Eight of these guide a lifting carriage along two aluminium box rails, at 7 mm/s. We make 40 a year.

The roller runs on a rail face 25 mm wide and must also keep the carriage from shifting sideways. Its axis lies 20.2 mm from that face. It turns on two ball bearings, 12 x 28 x 8 mm, side by side and centred on the rail's width. They sit on a stud that comes from a cheek plate, 15.5 mm outside the rail's outer edge. The stud ends 11.5 mm inboard of the rail's middle, with a retaining ring just behind its tip.

The worst load is 1 kN on the face and 510 N sideways, with the rail pushing the roller toward the cheek. The rails are bare metal, indoors, and get no grease.

Acetal runs dry on bare aluminium without scoring it, and turns cleanly from bar.

The tread is 40 mm across, which leaves 0.2 mm to the rail, and 25.5 mm long. Beyond it a flange of 50 mm, 5 mm thick, stands outside the rail with 0.5 mm of play and takes the side load.

The bearing seat is bored from the flange end, so the stud can enter there. It stops at a floor 4.5 mm thick, which puts the middle of the bearing pair on the middle of the rail. The rail pushes the flange toward the cheek, so this floor presses on the outer ring and the fit alone needn't hold. Its 23 mm opening clears the stud's retaining ring.

The seat is 27.92 mm, a press of 0.08 mm, because plastic gives more than metal. About 6 mm of wall remains under the tread.

The part in FreeCAD (millimetres):

```python
"""Roller."""

import FreeCAD as App
import Part
from FreeCAD import Vector

TRACK_TUBE = (40, 25, 3)
PLASTIC_PRESS = 0.08
B6001 = (12, 28, 8, 17)
ROLLER_D = 40
ROLLER_FLANGE = (50, 5)
ROLLER_TREAD = TRACK_TUBE[1] + 0.5
ROLLER_LIP = (23, 4.5)


def turn(half_section):
    """Revolves a half section of (diameter, z) about Z."""
    points = [Vector(d / 2, 0, z) for d, z in half_section]
    face = Part.Face(Part.makePolygon(points + points[:1]))
    return face.revolve(Vector(0, 0, 0), Vector(0, 0, 1), 360)


(flange, thick), (lip, floor), tread, bore = ROLLER_FLANGE, ROLLER_LIP, ROLLER_TREAD, B6001[1] - PLASTIC_PRESS
result = turn([
    (lip, 0),
    (ROLLER_D - 1, 0),
    (ROLLER_D, 0.5),
    (ROLLER_D, tread),
    (flange, tread),
    (flange, tread + thick),
    (bore + 1, tread + thick),
    (bore, tread + thick - 0.5),
    (bore, floor),
    (lip, floor),
])
Part.show(result)
```
